Your part joins an 800 mm saw blade to its 50 mm arbor. Datum is the blade's inner face, with distances measured toward the arbor's bearings.

The arbor's end stops 22 mm from the datum, and the nearest bearing ring begins at 65 mm. The plate under the bearings begins at 30 mm and lies 57 mm from the axis; from 55 mm on, the bearing's foot leaves a round hollow of only 41 mm radius. A 16 mm cross pin passes through the arbor at 43 mm. The blade is 4.5 mm thick, with a 50 mm bore and a 10.5 mm hole at 52 mm radius for a drive pin. A matching flange outside it also centres on your part. A removable stud, left-hand M24 with a 32 mm shank, screws into your part and carries the blade's nut.

The torque is 205 N m. In the deepest cut the axis is 121 mm above the road, so stay within 100 mm radius. Inside its guard the blade can shift only 22 mm outward before it is drawn off forward. 120 a year, in slurry.

One piece holds arbor, blade and stud, so the nut's force closes within it and never pulls on the cross pin.

It is 190 mm across with an 80 mm hub, 64 mm long. Cast in ductile iron, it wastes far less than bar would, and it is then turned all over. The hub's bore is 49.96 mm, shrunk on until the arbor meets its floor. Face, spigot and thread are cut in one setting from the finished hub, so the blade runs true.

The face is hollowed by up to 1.5 mm inside 150 mm diameter, so the blade is gripped near the flange's edge. Only the nut and the drive pin turn the outer flange, so friction of 0.15 is counted on the inner side alone: 205 / (0.15 × 0.084 m) = 16 kN of clamp carries the torque without the pin, a light load for an M24 stud. The drive pin is a second hold.

The spigot stands out 12.5 mm: through the blade and 8 mm into the outer flange, yet short enough for the blade to clear it within 22 mm. The stud's thread runs right through, 34.5 mm long.

The model, in build123d:

```python
"""Inner flange. z = 0 bears on the blade. It is shrunk on until the arbor's end meets the bore's floor, and pinned.

It carries the blade's spigot and the stud, so that the nut's force closes within it."""

from build123d import *

UP = (Align.CENTER, Align.CENTER, Align.MIN)
CUT = Mode.SUBTRACT
LEAD = 1  # lead-in chamfer of bores, spigots and shaft ends
SLIDE_FIT = 0.04  # off the shaft, where a hub is pushed on
SHRINK_FIT = 0.04  # off the bore, where a hub is warmed and pressed on
SHAFT_D = 50
BLADE_CORE = 4.5
FLANGE_D, FLANGE_T, FLANGE_RIM, FLANGE_FLAT, FLANGE_RELIEF = 190, 18, 7, 120, (150, 1.5)
FLANGE_HUB, FLANGE_FLOOR, CROSS_PIN, CROSS_PIN_Z, DRIVE_PIN, DRIVE_PIN_R = (80, 64), 22, (16, 80), 43, (10, 32), 52
SPIGOT_NOSE = 8  # beyond the blade, for the outer flange
SPIGOT_L = BLADE_CORE + SPIGOT_NOSE
STUD_SHANK = (24, 32)


def half(points):
    """The half section of a round piece, from (radius, z) points."""
    with BuildSketch(Plane.XZ) as section:
        with BuildLine():
            Polyline(*points, close=True)
        make_face()
    return section.sketch


def pin(d, start, end, mode=Mode.ADD):
    way = Vector(end) - Vector(start)
    with Locations(Location(Plane(origin=start, z_dir=way))):
        Cylinder(d / 2, way.length, align=UP, mode=mode)


def hub_bore(z0, z1, fit=0):
    r = (SHAFT_D - fit) / 2
    return [(r + LEAD, z1), (r, z1 - LEAD), (r, z0 + LEAD), (r + LEAD, z0)]


FLANGE_FACE = [(SHAFT_D / 2 + LEAD, FLANGE_RELIEF[1]), (FLANGE_RELIEF[0] / 2 - FLANGE_RELIEF[1], FLANGE_RELIEF[1]), (FLANGE_RELIEF[0] / 2, 0), (FLANGE_D / 2 - LEAD, 0), (FLANGE_D / 2, LEAD)]
FLANGE_BACK = [(FLANGE_D / 2, FLANGE_RIM), (FLANGE_FLAT / 2, FLANGE_T)]
INNER_FLANGE_HUB = [(FLANGE_HUB[0] / 2 + 3, FLANGE_T), (FLANGE_HUB[0] / 2, FLANGE_T + 3), (FLANGE_HUB[0] / 2, FLANGE_HUB[1] - LEAD), (FLANGE_HUB[0] / 2 - LEAD, FLANGE_HUB[1])]
SPIGOT_R = (SHAFT_D - SLIDE_FIT) / 2
SPIGOT = [(SPIGOT_R - LEAD, -SPIGOT_L), (SPIGOT_R, LEAD - SPIGOT_L), (SPIGOT_R, FLANGE_RELIEF[1])]
FLANGE_SEAT = hub_bore(0, FLANGE_HUB[1], SHRINK_FIT)[:2] + [((SHAFT_D - SHRINK_FIT) / 2, FLANGE_FLOOR), (STUD_SHANK[0] / 2, FLANGE_FLOOR)]

with BuildPart() as flange:
    revolve(half([(STUD_SHANK[0] / 2, -SPIGOT_L)] + SPIGOT + FLANGE_FACE[2:] + FLANGE_BACK + INNER_FLANGE_HUB + FLANGE_SEAT), Axis.Z)
    pin(CROSS_PIN[0], (-FLANGE_D, 0, CROSS_PIN_Z), (FLANGE_D, 0, CROSS_PIN_Z), CUT)
    pin(DRIVE_PIN[0], (0, DRIVE_PIN_R, 0), (0, DRIVE_PIN_R, FLANGE_T), CUT)

result = flange.part
```
